Each of a drone's four lift motors needs a seat at the end of its arm, a bar 8 mm wide and 4 mm thick that stops 19 mm short of the motor's axis. Measured from that axis, the bar has M2.5 threads at 42 and 54 mm, a 2.9 mm clearance hole at 25 mm and 2 mm spring-pin holes at 32 and 48 mm; the motor has a 27 mm base with four M3 threads on a cross of 16 and 19 mm, turned 45° to the bar. Thrust reaches 11.5 N and may press the seat against the bar or pull it away, with 0.17 N m of torque and constant vibration; 400 are made a year.

Pulling away is the hard case, because the seat then bends about its outermost screw. If that were the one at 42 mm, an 8 mm tongue with a 2.9 mm hole would see 11.5 × 42 / 3.4 = 142 MPa, which is too much for a part that vibrates.

So I tap an M2.5 hole at 25 mm and make the plate 13.6 mm wide there. The bending falls to 11.5 × 25 / 7.4 = 39 MPa. Behind that screw the plate narrows to the bar's 8 mm.

The shape is a flat teardrop, 2 mm thick and 72.5 mm long, laser-cut from 7075-T6 and tumbled. The pin holes and the tapped hole are drilled, so that no burnt hole starts a crack where the plate bends. Two spring pins line the motor up with the arm and take its torque.

A 27 mm disc carries the motor, with four 3.4 mm holes and a 7 mm opening for the shaft's end.

CAD program (CadQuery, mm):

```python
"""Motor mount. Drawn about the motor's axis, with its tongue toward -x.

The places of screws and pins are given from the arm's pivot, which lies ARM_L from that axis.
"""

import math
import cadquery as cq

M25_CLEAR = 2.9
M3_CLEAR = 3.4
MOTOR_D = 28
MOTOR_CROSS = (16, 19)
ARM_L = 135
ARM_W = 8
MOUNT_SCREWS = (81, 93)
NECK_SCREW = 110  # from the arm's side, where the mount is wide, so that the narrow tongue is not bent
MOUNT_PINS = (87, 103)
ARM_PIN = (2, 6)
SHEET = 2  # the mount's thickness


def motor_bolts():
    """The motor's four M3 holes, on a cross turned by 45 degrees."""
    return [(size / 2 * math.cos(math.radians(45 + 90 * k)), size / 2 * math.sin(math.radians(45 + 90 * k))) for k, size in enumerate(MOTOR_CROSS * 2)]


end = MOUNT_SCREWS[0] - ARM_L - 5
neck = (
    cq.Workplane("XY")
    .polyline([(0, 7.5), (-36, 6.5), (-38.5, ARM_W / 2), (end, ARM_W / 2), (end, -ARM_W / 2), (-38.5, -ARM_W / 2), (-36, -6.5), (0, -7.5)])
    .close()
    .extrude(SHEET)
    .edges("|Z")
    .fillet(2)
)
mount = (
    cq.Workplane("XY")
    .circle(MOTOR_D / 2 - 0.5)
    .extrude(SHEET)
    .union(neck)
    .edges("|Z")
    .edges(cq.selectors.BoxSelector((-14, -9, -1), (-9, 9, SHEET + 1)))
    .fillet(10)
)
mount = (
    mount.faces(">Z")
    .workplane(origin=(0, 0, SHEET))
    .pushPoints([(0, 0)])
    .hole(2 * 3.5)
    .pushPoints(motor_bolts())
    .hole(M3_CLEAR)
    .pushPoints([(x - ARM_L, 0) for x in MOUNT_SCREWS])
    .hole(M25_CLEAR)
    .pushPoints([(x - ARM_L, 0) for x in MOUNT_PINS])
    .hole(ARM_PIN[0])
    .pushPoints([(NECK_SCREW - ARM_L, 0)])
    .hole(2.5)  # M2.5
)

result = mount
```
